Each packaging head has a tilting arm with two side plates, which carry an air cylinder in front of a pivot. Datum: the cylinder's axis (x = 0, positive to the rear) and the top of its shelf (z = 0).

Requirements for one side plate:
- Shelf: 3 mm thick, with a slot 14.2 × 3.2 mm at x 0. It has a front lip down to z −19, with its rear face at x −24, and a rear lip up to z 20.5, with its rear face at x 27.5.
- Cross web: 3 mm thick, falling 50° to the rear through x 41, z 0.5, with a 17 mm tab there.
- Pivot: x 98, z −83, for an M6 clinch nut that needs an 8.7 mm hole.
- Clamp: a 14 mm pressed bush (14.04 mm outside, for the press fit) at x 107, z −22.7.
- Load: 75 N upward, 124 mm in front of the pivot.
- Behind the pivot, stay within 95 mm of it.
- Dry, crumbs. 20 a year.

Everything this plate joins meets it in one plane, so it stays flat: 3 mm stainless 304, laser cut, with no fold. Only the bush's hole needs more: a laser's edge is too rough and tapered for a press fit of 0.04 mm, so it is cut about 0.3 mm small and reamed to 14 H7.

Its upper edge follows the shelf's underside and then the back of the rear lip, which gives long seams for welding. A 14 mm tab enters the shelf's slot and sets the place fore and aft; the edge beside it bears on the shelf's underside and sets the height. The web's slot is 3.2 mm wide with round 5 mm ends, which the plug weld fills.

Strength is not the limit. The load makes 75 × 0.124 = 9.3 N m, and even 60 mm of this plate has 3 × 60²/6 = 1800 mm³, so the stress is about 5 MPa. The 3 mm matches the shelf and the web, so the seams join equal thicknesses.

Round the pivot the edge keeps 13 mm from the hole's centre, which leaves over 8 mm of metal round the clinch nut's hole. The tail ends about 77 mm from the pivot. The plate also has a 9 mm hole at 61 mm from the pivot and a small notch in the upper edge.

The part in CadQuery (millimetres):

```python
"""Arm side."""

import math
import cadquery as cq

PLATE = 3
SLOT_PLAY = 0.2  # of a tab in its slot
WELD_POCKET = 5  # round ends of a tab's slot, filled by the plug weld
CLEAR = {4: 4.5, 5: 5.5, 6: 6.6, 8: 9}  # ISO 273, medium
CLINCH_NUTS = {4: (5.4, 7.9, 2), 6: (8.7, 11, 4)}  # hole, body, height
CLAMP_R = 61
CLAMP_BOLT = 8
CLAMP_AT = 16
BUSH_D = 14
CLINCH_HOLE = CLINCH_NUTS[6][0]
ARM_PIVOT, ARM_SET, ARM_LOBE = (98, -83), 7.5, 13
ARM_SLOPE, ARM_NOSE, ARM_TOP, ARM_TAIL, ARM_NOTCH = 25, -20, (48, 17), 160, 138
SPARE_HOLE = 40  # degrees from the clamp's hole
SHELF_X = (-27, 27.5)
SHELF_TAB = 14
WEB_AT, WEB_ANGLE, WEB_TAB = (41, 0.5), -50, 17


def along(start, angle, length):
    """The point so far from start in that direction."""
    c, s = math.cos(math.radians(angle)), math.sin(math.radians(angle))
    return start[0] + length * c, start[1] + length * s


def tan(angle):
    return math.tan(math.radians(angle))


def outline(*corners):
    """A polygon; a third number rounds its corner."""
    points = [c[:2] for c in corners]
    sketch = cq.Sketch().polygon(points + points[:1])
    for x, y, radius in [c for c in corners if len(c) == 3]:
        sketch = sketch.reset().vertices(cq.selectors.NearestToPointSelector((x, y, 0))).fillet(radius)
    return sketch.reset()


ARM_CLAMP, ARM_SPARE = (along(ARM_PIVOT, 90 - CLAMP_AT + ARM_SET + turn, CLAMP_R) for turn in (0, SPARE_HOLE))

front, (px, pz), slope = SHELF_X[0] + PLATE, ARM_PIVOT, tan(ARM_SLOPE)
upper = lambda x: ARM_TOP[1] - (x - ARM_TOP[0]) * slope
profile = (
    outline(
        (front, ARM_NOSE), (px - ARM_LOBE, ARM_NOSE - (px - ARM_LOBE - front) * slope, 5), (px - ARM_LOBE, pz - ARM_LOBE, ARM_LOBE - 1),
        (px + 5, pz - ARM_LOBE, ARM_LOBE - 1), (ARM_TAIL, upper(ARM_TAIL) - 12, 5), (ARM_TAIL, upper(ARM_TAIL), 5), (*ARM_TOP, 8),
        (SHELF_X[1], ARM_TOP[1], 2), (SHELF_X[1], -PLATE, PLATE), (front + PLATE, -PLATE), (front, -2 * PLATE))
    .push([(0, -PLATE / 2)]).rect(SHELF_TAB, PLATE).reset()
    .push([(ARM_NOTCH, upper(ARM_NOTCH))]).rect(4, 12, angle=-ARM_SLOPE, mode="s").reset()
    # The slot for a tab of plate, with a weld pocket at each end.
    .push([WEB_AT]).rect(WEB_TAB, PLATE + SLOT_PLAY, angle=WEB_ANGLE, mode="s").reset()
    .push([along(WEB_AT, WEB_ANGLE, end * WEB_TAB / 2) for end in (-1, 1)]).circle(WELD_POCKET / 2, mode="s").reset()
    .push([ARM_PIVOT]).circle(CLINCH_HOLE / 2, mode="s").reset()
    .push([ARM_CLAMP]).circle(BUSH_D / 2, mode="s").reset()
    .push([ARM_SPARE]).circle(CLEAR[CLAMP_BOLT] / 2, mode="s").reset()
    .clean()
)

result = cq.Workplane("XZ").workplane(offset=-PLATE / 2).placeSketch(profile).extrude(PLATE)
```
